A smooth painted nylon thumb slips on whatever it holds. Design the grip surface for its middle part; a separate one covers the tip.

Datum: the thumb's hinge pin, z toward the tip, y toward the thumb's back. Between z 37 and 64 the thumb is about 19.8 mm wide, and its gripping face lies near y −3. The shell's wall is 1.5 mm, and you may sink into it by up to 0.5 mm. Its seam with the rear cover is at y 8, and the cover must still come off. The tip's grip surface starts at z 64.6 on the gripping face and slants to z 71.8 at the seam.

It takes up to 25 N of pressing, with rubbing, skin grease and sweat. We need 200 a year.

Rubber gives the grip, and NBR stands skin grease. The pad follows the thumb's curve across the gripping face and up both sides, so it also holds things that lie against a flank. A flat piece cut from sheet would try to spring off that curve. It is therefore pressed and cured to shape in a two-part mould, simple enough for 200 a year.

It is 1.3 mm thick: 0.4 mm lies in a shallow bed in the shell and 0.9 mm stands proud. The bed's edge keeps rubbing from peeling the pad, and the proud part touches the object before the hard shell does.

On the gripping face it runs from about z 40 to 61. Its curved upper edge stays some 3 mm short of the tip's pad there. Both sides end at the seam, y 8, so the pad is bonded to the front shell only and the cover comes off freely.

The model, in CadQuery:

```python
"""Thumb middle pad."""

import math
import cadquery as cq

THUMB_SEAM = 8
THUMB = [(-16, -8.6, 8.6, -9, 12.8, 3.4, 4, 8.5), (-10, -9.8, 9.8, -9, 16.3, 3.2, 4, 8.5), (0, -10.6, 10.6, -9, 17.9, 3, 4, 8.5), (6, -10.6, 10.6, -7.5, 18.4, 2.8, 3.8, 8.5), (14, -10.4, 10.4, -3.5, 18.7, 2.7, 3.2, 8.5),
         (26, -10.1, 10.1, -2.9, 18.3, 2.6, 2.8, 8.5), (37, -9.9, 9.9, -3, 17.8, 2.5, 2.6, 8.5), (48, -9.9, 9.9, -3.2, 18.1, 2.4, 2.5, 8.5), (60, -9.8, 9.8, -3.4, 17.2, 2.4, 2.4, 8.5), (70, -9.6, 9.6, -3.9, 16, 2.4, 2.3, 8.5),
         (77, -9.3, 9.3, -3.7, 14.8, 2.4, 2.3, 8.5), (83, -8.5, 8.5, -2.4, 13.6, 2.4, 2.2, 8.5), (88, -6.8, 6.8, 0.2, 12.6, 2.3, 2.2, 8.5), (91.3, -4.3, 4.3, 3.6, 11.5, 2.2, 2.1, 8.5), (93, -1.3, 1.3, 7.2, 9.6, 2, 2, 8.5)]
SOFT_PROUD, SOFT_SUNK = 0.9, 0.4  # the grip pads stand proud of the shells, in a shallow bed


def section(z, x0, x1, y0, y1, back, front, mid):
    """One row as a closed line: fullness 2 is an ellipse, 4 nearly square."""
    x, half, edges = (x0 + x1) / 2, (x1 - x0) / 2, []
    for high, power in ((y1 - mid, back), (y0 - mid, front)):
        turns = [k * math.pi / 200 for k in range(201)]
        fine = [cq.Vector(x + half * math.copysign(abs(math.cos(t)) ** (2 / power), math.cos(t)), mid + high * (math.sin(t) ** (2 / power) if 0 < k < 200 else 0), z) for k, t in enumerate(turns)]
        run = [0]
        for a, b in zip(fine, fine[1:]):
            run.append(run[-1] + (b - a).Length)
        points = [fine[0]]
        for k in range(1, 12):
            s = run[-1] * k / 12
            i = max(j for j, r in enumerate(run) if r <= s)
            points.append(fine[i] + (fine[i + 1] - fine[i]) * ((s - run[i]) / (run[i + 1] - run[i])))
        points.append(fine[-1])
        tangents = [cq.Vector(0, side * math.copysign(run[-1] / 12, high), 0) for side in (1, -1)]
        edges.append(cq.Edge.makeSpline(points, tangents=tangents, parameters=list(range(13)), scale=False))
    return cq.Wire.assembleEdges(edges)


def even(rows, count):
    """Rows at even steps, on curves that pass through the given ones and never overshoot them."""
    steps = [math.hypot(b[0] - a[0], max(abs(v - u) for u, v in zip(a[1:5], b[1:5]))) for a, b in zip(rows, rows[1:])]
    rates = [[(v - u) / h for u, v in zip(a, b)] for a, b, h in zip(rows, rows[1:], steps)]
    slopes = [rates[0], *([2 * p * q / (p + q) if p * q > 0 else 0 for p, q in zip(a, b)] for a, b in zip(rates, rates[1:])), rates[-1]]
    out = []
    for i in range(count):
        s, k = i * sum(steps) / (count - 1), 0
        while k < len(steps) - 1 and s > steps[k]:
            s, k = s - steps[k], k + 1
        t, h = s / steps[k], steps[k]
        out.append([(1 + 2 * t) * (1 - t) ** 2 * a + t * (1 - t) ** 2 * h * p + t * t * (3 - 2 * t) * b + t * t * (t - 1) * h * q for a, b, p, q in zip(rows[k], rows[k + 1], slopes[k], slopes[k + 1])])
    return out


def inset(rows, wall, tip=0):
    """Rows a wall further in (or out, if negative); the last rows, as many as tip, close a round end."""
    out = []
    for k, r in enumerate(rows):
        a, b = rows[max(k - 1, 0)], rows[min(k + 1, len(rows) - 1)]
        share = max(0, (k - (len(rows) - 1 - tip)) / tip) if tip else 0
        sideways = [math.sqrt(1 - 0.95 * share**2) if share else math.hypot(1, (b[i] - a[i]) / (b[0] - a[0])) for i in range(1, 5)]
        out.append((r[0] - wall * share, *(r[i] + wall * s * (1 if i % 2 else -1) for i, s in zip(range(1, 5), sideways)), *r[5:]))
    return out


def lofted(rows, count=22):
    return cq.Workplane(obj=cq.Solid.makeLoft([section(*r) for r in even(rows, count)]))


top = lofted(inset(THUMB[5:], -SOFT_PROUD, 4), 24)
bed = lofted(inset(THUMB[5:], SOFT_SUNK, 4), 24)

# A side view (y, z) drawn out to a width.
prism = (
    cq.Workplane("YZ", origin=(-15, 0, 0))
    .moveTo(-9, 60)
    .lineTo(-3.5, 61.2)
    .spline([(1.5, 62.3), (5.5, 63), (7.2, 62.3), (THUMB_SEAM, 61.2)], includeCurrent=True)
    .lineTo(THUMB_SEAM, 44.6)
    .spline([(6.8, 42.8), (5, 41.6), (-1.5, 40.3)], includeCurrent=True)
    .lineTo(-9, 40)
    .close()
    .extrude(30)
)

result = top.intersect(prism).cut(bed)
```
